- Carries and insulates the coil that releases a motor's holding brake.
- Winding: 750 turns of 0.25 mm enamelled wire, about 0.28 mm over the enamel, 24 V, 18 W.
- It sits in a ring-shaped window in a steel yoke: 31 mm inside diameter, 46 mm outside diameter, 13.5 mm deep, open at one end. It is potted there.
- An armature closes onto the open end, so nothing may stand out.
- The wire ends leave outward through a 4 mm slot in the yoke's outer wall.
- Coil temperature: up to 140 °C.
- Quantity: 3,000 a year.

In square rows the 750 turns need 750 × 0.28² = 59 mm², and the window is only 7.5 mm wide, so every wall has to be thin. Moulded PBT with 30% glass manages that, insulates, and stands 140 °C.

The bobbin is 13 mm long and stays 0.5 mm below the mouth of the window. It has 0.1 mm of room over the inner pole and 0.2 mm inside the outer wall. The barrel wall is 0.9 mm at its thin end. The bore has 1 degree of draft, so that the core pulls out.

The cheeks are 1.2 mm thick at the root and 1.0 mm at the rim. That taper lets the two slides that form the winding room draw apart. The room is 10.6 mm wide at the barrel. Wound to 44.8 mm diameter it offers about 60 mm², just enough. R0.5 corners at the barrel stiffen the cheeks against the push of the wire.

The model, in build123d:

```python
"""Brake bobbin."""

import math
from build123d import *

MOULD_DRAFT = 1
MOULD_FILLET = 0.5
WINDOW_ID = 31
WINDOW_OD = 46
BOBBIN_L, BOBBIN_WALL, BOBBIN_CHEEK = 13, 0.9, 1.2
BOBBIN_RIM = 1
BOBBIN_PLAY = 0.2


def lean(length, draft):
    return length * math.tan(math.radians(draft))


def half_section(points):
    """A face of (radius, z) corners, to be revolved about Z."""
    return Face(Wire.make_polygon([(r, 0, z) for r, z in points]))


BOBBIN_R = (WINDOW_ID + BOBBIN_PLAY) / 2
BARREL_R = BOBBIN_R + BOBBIN_WALL + lean(BOBBIN_L, MOULD_DRAFT)
CHEEK_R = WINDOW_OD / 2 - BOBBIN_PLAY


def winding_room():
    room = half_section([(CHEEK_R, BOBBIN_RIM), (BARREL_R, BOBBIN_CHEEK), (BARREL_R, BOBBIN_L - BOBBIN_CHEEK), (CHEEK_R, BOBBIN_L - BOBBIN_RIM)])
    return room.fillet_2d(MOULD_FILLET, room.vertices().group_by(Axis.X)[0])


with BuildPart() as bobbin:
    revolve(half_section([(BOBBIN_R, 0), (CHEEK_R, 0), (CHEEK_R, BOBBIN_L), (BARREL_R - BOBBIN_WALL, BOBBIN_L)]), Axis.Z)
    revolve(winding_room(), Axis.Z, mode=Mode.SUBTRACT)

result = bobbin.part
```
